Two ball bearings carry the sprocket shaft of a small tracked vehicle. A part is needed on the shaft between them, to keep their inner rings apart and pass the clamping force from one to the other.

- Shaft: 20 mm, ground, turning with this part.
- Bearings: 6004. The inner rings' facing sides are 23.5 mm apart, and their side faces reach out to 27 mm diameter. Seals and the standing outer rings begin beyond that.
- The outer rings are held at their outer ends, so extra length here would load the balls sideways.
- Clamping force from the shaft's end bolt: 15 kN.
- Greased and sealed space.
- Quantity: 10 a year.

This is a plain compression piece, so its length and the squareness of its ends matter most. It is 23.5 mm long, turned from 6061 bar from both ends.

The bore is 20.2 mm, which slides over the ground shaft without touching its fit. The outside is 26 mm, which keeps it on the inner rings and 0.5 mm inside the edge where the seals begin.

The edges are broken by 0.3 mm. That leaves 167 mm² of end face, but the inner rings' own bore edges are rounded by up to 1 mm, so they may touch it only from 22 mm diameter outward. 15 kN on those 127 mm² is 118 MPa, half the alloy's yield of about 240 MPa. Steel would carry more, but nothing here needs it.

The part in CadQuery (millimetres):

```python
"""Drive sleeve."""

import cadquery as cq

BEARINGS = (1.5, 37)  # where the two bearings, each 12 wide, begin along the shaft
SLEEVE_EDGE = 0.3

bore = 20.2
od = 26
long = BEARINGS[1] - BEARINGS[0] - 12

sleeve = (
    cq.Workplane("XY")
    .circle(od / 2)
    .circle(bore / 2)
    .extrude(long)
    .edges("%CIRCLE")
    .chamfer(SLEEVE_EDGE)
)

result = sleeve
```
